A fitter wants to watch a shaft coupling that turns at 3,000 rpm inside a motor bracket, without being able to touch it. The part closes an opening 29 mm square, with 3.5 mm corner radii, in the bracket's flat top, which is 51 mm wide and 49 mm long; the opening's centre is 25.5 mm from one end and on the middle of the width. Four M2.5 threads, 4.8 mm deep, lie on a 33 mm square about the same centre. It comes off whenever a motor is changed, must stand a 50 N push of a thumb, and lives in dry workshop air; 1,500 are needed each year.

It has to be clear, flat and cheap to cut, which suits laser-cut acrylic sheet.

A 40 mm square overlaps the opening by 5.5 mm on every side and stays on the bracket's top, with 3.5 mm left at the nearer end. The four 2.9 mm holes lie 3.5 mm from the edges, and the corners are rounded to 3.5 mm about the same centres, so the margin is even.

The sheet is 2 mm thick. Taken as a strip across the 29 mm opening, and only as wide as the opening, a 50 N push gives 50 × 29 / 4 = 363 N mm on a section modulus of 29 × 2² / 6 = 19 mm³, about 19 MPa, which acrylic carries easily. An M2.5 × 6 screw then has 4 mm in the thread and does not bottom.

CAD program (CadQuery, mm):

```python
"""Window."""

import cadquery as cq

CLEARANCE = {2.5: 2.9, 3: 3.4, 4: 4.5}
WINDOW = 40
WINDOW_T = 2
WINDOW_R = 3.5
WINDOW_PITCH = 33

result = (
    cq.Workplane("XY")
    .rect(WINDOW, WINDOW)
    .extrude(WINDOW_T)
    .edges("|Z")
    .fillet(WINDOW_R)
    .faces(">Z")
    .workplane(origin=(0, 0, WINDOW_T))
    .rarray(WINDOW_PITCH, WINDOW_PITCH, 2, 2)
    .hole(CLEARANCE[2.5])
)
```
